This is the front half of a five-pin 16 A, 400 V plug. Positions run back from its mouth.
- Socket: mouth at most 56.1 mm outside, shroud at least 48.8 inside, 37 deep. Bottom key up to 6 wide, 60.1 over shroud and key.
- Pins: four 5 mm and one 7 mm (bottom), 72° apart on a 26.5 circle. Shoulders, 7.8 and 8.8 across, sit at 46.5.
- Terminal carrier: its 2 mm foot rests at 51, under a central 2.9 × 13 tapping screw.
- Rear housing: rim at 39.5, bore 60.4. It closes 28° clockwise. Windows at 44.5 to 47.8, 23 wide on top and 28 below, take a 150 N pull.
- Latch: a housing slot ends 9° above the left (seen from behind); only a screwdriver frees it. A second slot, 22 to 38° above the left, holds the housing in its shipping position, before it is turned shut; there a pull frees it.
- Housing's splash ring: 53.2 to 54.8 across, from 42.8 back; taper seat 52.8 across at 47.3.
- Label: 18 × 29.5, on top.
- Outdoors; 100,000 a year.

One moulding can hold the pins, guide the plug and lock the housing. I choose flame-retardant PA6, which insulates and is tough enough for a springy latch.

The shroud's bore tapers from 50 mm at the mouth to 48.8 mm at the floor, so its core draws. The key is cored to a 2.8 mm web to avoid a thick section.

Bosses carry the pin shoulders at 46.5 mm. The central post has a blind pilot hole, which leaves 2 mm of floor unbroken.

A 2 mm skirt carries two lugs, 7.9 and 13.1 mm wide, with ramps that draw the housing tight. Different widths prevent assembly half a turn wrong. Two slits free a tongue with a square-faced tooth. The tongue is thinned behind the tooth, since the splash ring leaves only 0.6 mm there.

An inner lip fits inside the splash ring and closes on the taper seat. The label lies in a 0.3 mm recess.

CAD program (CadQuery, mm):

```python
"""Front body."""

from math import asin, cos, degrees, radians, sin
import cadquery as cq

BAND_R, BAND_L = 56.1 / 2, 12
MOUTH_R, BORE_R, SHROUD_DEPTH = 25, 48.8 / 2, 37
PIN_CIRCLE_R, EARTH_ANGLE = 26.5 / 2, 270
PHASE_ANGLES = [EARTH_ANGLE - 72 * k for k in range(1, 5)]
PHASE_D, EARTH_D = 5, 7
KEY_W, KEY_R, KEY_WEB, KEY_END = 5.6, BAND_R + 4, 2.8, 2  # 60.1 over shroud and key
SHROUD_R, STEP_R, STEP_Z = 27.1, 28.6, 35.2
FLANGE_R, FLANGE_Z, JOINT_Z = 32.3, 37.2, 39.5
NOSE_W, NOSE_R, NOSE_Z = 8.5, 35, 36.2
LABEL_ANGLE = 63
LABEL_L = 18
LABEL_CORNER = 1.5
LABEL_R = 26.8
LABEL_Z = 23
PANEL_Z, PANEL_ANGLES = 20, (-105, -75)
SKIRT_R, SKIRT_T, SKIRT_L, MOAT_Z = 30, 2, 8.1, JOINT_Z - 0.8
LIP_R = 26.4
LIP_T = 1.1
SEAT_Z, POST_Z, POST_D, PILOT_D = 46.5, 51, 6.4, 2.4  # pin seats and screw post
TWIST, LUG_R, LUG_T, LUG_TIGHT = 28, 31.4, 2.9, 0.04  # the lugs draw the collar onto the flange
WINDOW_Z = 5
WINDOWS = [(0, 23), (180, 28)]  # turn from the top, and width: unequal, so that the housing goes on one way only
LONG_SLOT = (-30, 9)
TOOTH_R, TOOTH_W, TOOTH_RAMP = 31.4, 3.8, 3.2
TONGUE_ANGLE, PIVOT_ANGLE, SLIT, LATCH_SWING = 24, 21, 1.2, 6.2
PIVOT = (
    (SKIRT_T / 2 - SKIRT_R) * cos(radians(PIVOT_ANGLE)),
    (SKIRT_T / 2 - SKIRT_R) * sin(radians(PIVOT_ANGLE)),
)
COLLAR_L = 9.3
PAD_H = 0.3
UPSTAND_R = LIP_R + 1
PHASE_HEAD_D = 7.8
EARTH_HEAD_D = 8.8
EDGE = 0.3
POLES = [(EARTH_ANGLE, EARTH_D, EARTH_HEAD_D)] + [(angle, PHASE_D, PHASE_HEAD_D) for angle in PHASE_ANGLES]


def turned(*profile, arc=360):
    return cq.Workplane("XZ").polyline(profile).close().revolve(arc, (0, 0, 0), (0, 1, 0))


def cylinder(r):
    return cq.Workplane("XY").circle(r).extrude(POST_Z)


def sector(r0, r1, z0, z1, angles):
    """Part of a ring, between two angles from the latch's side upward."""
    ring = turned((r0, z0), (r1, z0), (r1, z1), (r0, z1), arc=angles[1] - angles[0])
    return ring.rotate((0, 0, 0), (0, 0, 1), 180 - angles[1])


def pole(angle):
    """A place on the pin circle."""
    return (PIN_CIRCLE_R * cos(radians(angle)), PIN_CIRCLE_R * sin(radians(angle)), 0)


def key():
    pockets = (
        cq.Workplane("XY", origin=(0, -KEY_R, BAND_L / 2))
        .rarray(KEY_W + KEY_WEB, 1, 2, 1)
        .box(KEY_W, 3 * KEY_W, BAND_L - 2 * KEY_END)
    )
    return (
        cq.Workplane("XY")
        .box(KEY_W, 2 * KEY_W, BAND_L, centered=(True, True, False))
        .edges("|Z")
        .fillet(2.2)
        .translate((0, KEY_W - KEY_R, 0))
        .cut(cylinder(SHROUD_R))
        .cut(pockets)
    )


def lug_ends(window_w):
    """How far a lug's ends lie from its window's middle; it crosses the window in one twist."""
    return window_w / 2, 0.05 + LUG_R * sin(radians(TWIST) - asin(window_w / 2 / LUG_R))


def lug(window_w):
    lead, tail = lug_ends(window_w)
    return (
        cq.Workplane("XZ", origin=(0, 0, JOINT_Z + WINDOW_Z - LUG_TIGHT))
        .polyline([(-lead, 0.5), (2.5 - lead, 0), (-tail, 0), (-tail, LUG_T), (-lead, LUG_T)])  # with a ramp
        .close()
        .extrude(-FLANGE_R)
        .intersect(cylinder(LUG_R))
        .cut(cylinder(SKIRT_R - 0.5))
    )


def tooth():
    """Square where it locks; ramped for twisting shut, for pushing on, and for pulling off from the shipping position."""
    root, front, back = SKIRT_R - 1, JOINT_Z + WINDOW_Z - 0.8, JOINT_Z + SKIRT_L
    outline = (
        cq.Workplane("XY")
        .polyline([(0.4 - TOOTH_R, 0), (0.6 - SKIRT_R, -TOOTH_RAMP), (-root, TOOTH_W), (-TOOTH_R, TOOTH_W)])
        .close()
        .extrude(POST_Z)
    )
    return turned(
        (root, front), (TOOTH_R, front + 1.7), (TOOTH_R, back - 0.6), (TOOTH_R - 0.6, back), (root, back)
    ).intersect(outline)


def tongue_relief():
    """The tongue tapers behind its tooth, so that it lies on the housing's upstand when it is pressed in."""
    upstand = cylinder(UPSTAND_R).rotate((*PIVOT, 0), (*PIVOT, 1), LATCH_SWING)
    return sector(
        UPSTAND_R, SKIRT_R, JOINT_Z + SLIT / 2, JOINT_Z + COLLAR_L, (-PIVOT_ANGLE, LONG_SLOT[1])
    ).intersect(upstand)


def label_patch(margin, t):
    half_l, half_angle = LABEL_L / 2 + margin, LABEL_ANGLE / 2 + degrees(margin / LABEL_R)
    return (
        sector(LABEL_R, LABEL_R + t, -half_l, half_l, (90 - half_angle, 90 + half_angle))
        .edges(cq.selectors.LengthNthSelector(0))
        .fillet(LABEL_CORNER + margin)
    )


skirt_end, skirt_in, lip_in = JOINT_Z + SKIRT_L, SKIRT_R - SKIRT_T, LIP_R - LIP_T
steps = [(SHROUD_R, STEP_Z - 0.2), (STEP_R, STEP_Z), (STEP_R, FLANGE_Z - 0.1), (FLANGE_R, FLANGE_Z)]

# Shroud, floor and stepped flange
profile = (
    cq.Sketch()
    .polygon([
        (0, SHROUD_DEPTH), (BORE_R, SHROUD_DEPTH), (MOUTH_R, 0.4), (MOUTH_R + 0.4, 0), (BAND_R - 0.3, 0), (BAND_R, 0.3),
        (BAND_R, BAND_L), (SHROUD_R, BAND_L + 0.3), *steps, (FLANGE_R, JOINT_Z), (0, JOINT_Z), (0, SHROUD_DEPTH),
    ])
    # the steps and the corner of the bore
    .vertices(cq.selectors.BoxSelector((BORE_R - 0.1, STEP_Z - 0.3, -1), (FLANGE_R + 0.1, FLANGE_Z + 0.1, 1)))
    .fillet(0.6)
)
body = cq.Workplane("XZ").placeSketch(profile).revolve(360, (0, 0, 0), (0, 1, 0))
body = body.union(key())
nose = (
    cq.Workplane("XY", origin=(0, -STEP_R, NOSE_Z))
    .ellipse(NOSE_W / 2, NOSE_R - STEP_R)
    .extrude(JOINT_Z - NOSE_Z)
    .cut(cylinder(SHROUD_R))
)
body = body.union(nose)

# Label recess on top, raised panel underneath
body = body.cut(label_patch(0.5, 1).translate((0, 0, LABEL_Z)))
body = body.union(sector(LABEL_R, SHROUD_R + PAD_H, PANEL_Z, STEP_Z, PANEL_ANGLES))

# Skirt and splash lip: a labyrinth with no gasket
body = body.union(
    turned((skirt_in, JOINT_Z), (SKIRT_R, JOINT_Z), (SKIRT_R - 0.1, skirt_end), (skirt_in + 0.1, skirt_end))
)
body = body.union(
    turned((lip_in - 0.1, JOINT_Z), (LIP_R + 0.1, JOINT_Z), (LIP_R, skirt_end - EDGE), (LIP_R - EDGE, skirt_end), (lip_in, skirt_end))
)
body = body.cut(
    turned((LIP_R + 0.1, JOINT_Z), (skirt_in, JOINT_Z), (skirt_in - 0.3, MOAT_Z), (LIP_R + 0.2, MOAT_Z))
)
for turn, window_w in WINDOWS:
    body = body.union(lug(window_w).rotate((0, 0, 0), (0, 0, 1), turn))

# Latch: two slits free a tongue of the skirt, which carries the tooth
body = body.cut(sector(skirt_in - 0.5, LUG_R, JOINT_Z, JOINT_Z + SLIT, (-TONGUE_ANGLE, LONG_SLOT[1])))
body = body.cut(
    cq.Workplane("XY", origin=(-SKIRT_R, TOOTH_W + SLIT / 2, JOINT_Z))
    .box(3 * SKIRT_T, SLIT, SKIRT_L, centered=(True, True, False))
)
body = body.union(tooth()).cut(tongue_relief())

# Pin seats and the post for the carrier screw
for angle, pin_d, head_d in POLES:
    seat = turned((0, SHROUD_DEPTH), (head_d / 2 + 0.2, SHROUD_DEPTH), (head_d / 2, SEAT_Z), (0, SEAT_Z))
    pin_hole = turned((0, SHROUD_DEPTH), (pin_d / 2 + 0.1, SHROUD_DEPTH), (pin_d / 2 + 0.2, SEAT_Z), (0, SEAT_Z))
    body = body.union(seat.translate(pole(angle))).cut(pin_hole.translate(pole(angle)))
body = body.union(
    turned((0, JOINT_Z - 0.5), (POST_D / 2 + 0.15, JOINT_Z - 0.5), (POST_D / 2, POST_Z), (0, POST_Z))
)
post_foot = cq.selectors.BoxSelector(
    (-POST_D, -POST_D, JOINT_Z - 0.2), (POST_D, POST_D, JOINT_Z + 0.2), boundingbox=True
)
body = body.edges(post_foot).fillet(0.6)
body = body.cut(
    turned((0, JOINT_Z - 0.5), (PILOT_D / 2 - 0.12, JOINT_Z - 0.5), (PILOT_D / 2, POST_Z), (0, POST_Z))
)

result = body
```
